A robot's cable box has an opening in its end wall, 320 × 146 mm with 14 mm corner radii, closed by a steel plate of 372 × 196 × 6 mm. This part seals the joint against cardboard dust, splashes and traces of grease at 0 to 40 °C. Measured from the opening's centre, six M6 screws pass through the joint at 173 mm left and right and on the centre line, each 86 mm above and below. They reach 10 mm beyond the plate's inner face into tapped iron. Fitters take the plate off now and then and put it back. 300 are needed a year.

The joint is flat and wide, so a flat frame seals it without a groove in either neighbour. I cut it from soft closed-cell NBR sheet, which stands traces of grease. A knife plotter needs no die, and 300 a year would hardly pay for one. A laser is out, because such sheet often contains PVC, which gives off acid fumes.

The frame fills the whole overlap: 372 × 196 mm outside, with the opening's own 320 × 146 mm inside. That leaves a land 25 to 26 mm wide, with rubber on both sides of each screw. The six holes are 12 mm, and at least 6 mm of rubber remains around each. In each hole a steel shim ring DIN 988, 6 × 12 × 1.2 mm, stands round the screw as a stop.

At 2 mm thick the sheet should be squeezed by about 0.3 mm, or 15%, to follow a painted or milled face. Solid rubber does not allow that here. Friction holds it across the 25 mm land, so that even a soft 50 Shore A sheet has a stiffness of about 2.9 × (1 + 0.73 × 6.25²) = 86 MPa. 15% then takes 13 MPa, or 340 kN on 26,000 mm², and six M6 screws give about 100 kN even in class 12.9. Such a sheet yields less than 0.1 mm on average, and next to nothing midway between screws that stand 173 mm apart, where it may let dust and splashes in.

Closed-cell rubber gives way into its own bubbles, so the wide land does not stiffen it much. The screws are drawn tight on the rings, and the sheet is squeezed by 0.8 mm, or 40%. I choose a grade that takes at most 0.1 MPa for that, or about 2.6 kN in all. Between screws the plate then bows little: a strip of it 50 mm wide, taken as a beam over 172 mm, gives 5 × 2.6 × 172⁴ / (384 × 210,000 × 900) = 0.16 mm. The sheet is ordered to 2 ± 0.3 mm, so even the thinnest keeps 0.5 − 0.16 = 0.34 mm of squeeze there. Plain M6 washers would be too thick as stops: they may measure 1.8 mm, and a 1.7 mm sheet would lie loose.

The screws have 8.8 mm of thread in the iron. The six rings are bought with the frame. Fitters slip them over the screws together with it, keep them when the plate comes off, and change a frame that stands less than 0.4 mm proud of them: the plate's bow takes about 0.1 mm of that, and 0.3 mm of squeeze must remain.

CAD program (build123d, mm):

```python
"""Connector gasket."""

import math
from typing import NamedTuple
from build123d import *

def grid(xs, ys, z):
    return [(x, y, z) for x in xs for y in ys]


UP = (0, 0, 1)
CLEARANCE = {3: 3.4, 4: 4.5, 5: 5.5, 6: 6.6, 8: 9, 10: 11, 12: 13.5, 16: 17.5, 20: 22}  # ISO 273
COUNTERBORE = {6: 11, 8: 15, 10: 18, 12: 20, 16: 26, 20: 33}  # DIN 974
LEAD_IN = 0.8


class Holes(NamedTuple):
    """Like holes: their mouths, the way out of the metal, and how they are cut."""

    kind: str
    at: list
    out: tuple
    d: float
    depth: float
    through: bool = False
    sink: tuple = ()
    pitch: float = 0

    def moved(self, place):
        out = (place * Pos(self.out)).position - place.position
        return self._replace(at=[tuple((place * Pos(p)).position) for p in self.at], out=tuple(out))

    def places(self, lift=0):
        return [Location(Plane(Vector(p) + Vector(self.out) * lift, z_dir=self.out)) for p in self.at]

    def seats(self):
        """Where the heads of screws bear."""
        return self.places(-self.sink[1] if self.sink else 0)

    def threads(self):
        return [{"male": False, "d": self.d, "pitch": self.pitch, "from": p, "to": Vector(p) - Vector(self.out) * self.depth} for p in self.at]


def drilled(at, out, d, depth, sink=()):
    return Holes("drill", at, out, d, depth, True, sink)


def passing(at, out, screw, depth, sunk=0):
    return drilled(at, out, CLEARANCE[screw], depth, (COUNTERBORE[screw], sunk) if sunk else ())


BOX_MOUTH = (320, 146)
PANEL, PANEL_THICK, GASKET_THICK = (372, 196), 6, 2
PANEL_HOLES = passing(grid((-173, 0, 173), (-86, 86), PANEL_THICK), UP, 6, PANEL_THICK)
STOP_RING_D = 12  # a shim ring DIN 988 6 x 12 x 1.2 stands round each screw
GASKET_HOLES = PANEL_HOLES._replace(d=STOP_RING_D)


def outline(corners):
    """A sketch through corners (x, y), or (x, y, radius) where they are round."""
    with BuildSketch() as sketch:
        Polygon(*[corner[:2] for corner in corners], align=None)
        for x, y, *radius in corners:
            if radius:
                fillet(sketch.vertices().sort_by_distance((x, y, 0))[0], radius[0])
    return sketch.sketch


def turned(profile):
    """A round body about z from corners (radius, z)."""
    with BuildPart() as part:
        revolve(Plane.XZ * outline(profile), Axis.Z)
    return part.part


def hole_shape(holes):
    r, end = holes.d / 2, -holes.depth - holes.through
    wall = [(r, 1), (r, end)]
    if holes.sink:
        wall[:1] = [(holes.sink[0] / 2, 1), (holes.sink[0] / 2, -holes.sink[1]), (r, -holes.sink[1])]
    if holes.kind == "fit":
        wall[:1] = [(r + LEAD_IN, 1), (r + LEAD_IN, 0), (r, -LEAD_IN)]
    if not holes.through and (holes.pitch or holes.d <= 24):
        core, further = r - (holes.pitch or 0.3 * (holes.kind == "fit")) / 2, 2 * holes.pitch or 0.5
        wall += [(core, end), (core, end - further)][core == r:]
        end -= further + core * math.tan(math.radians(31 if holes.kind == "drill" else 20)) * (holes.d <= 24)
    return turned([(0, 1), *wall, (0, end)])


def cut(*patterns):
    """Cuts hole patterns into the piece that is being built."""
    for holes in patterns:
        shape = hole_shape(holes)
        add([place * shape for place in holes.places()], mode=Mode.SUBTRACT)


# Soft closed-cell NBR, drawn as cut; the plate's screws squeeze it by 0.8, down to the stop rings
with BuildPart() as gasket:
    with BuildSketch():
        RectangleRounded(*PANEL, 8)
        RectangleRounded(*BOX_MOUTH, 14, mode=Mode.SUBTRACT)
    extrude(amount=GASKET_THICK)
    cut(GASKET_HOLES)

result = gasket.part
```
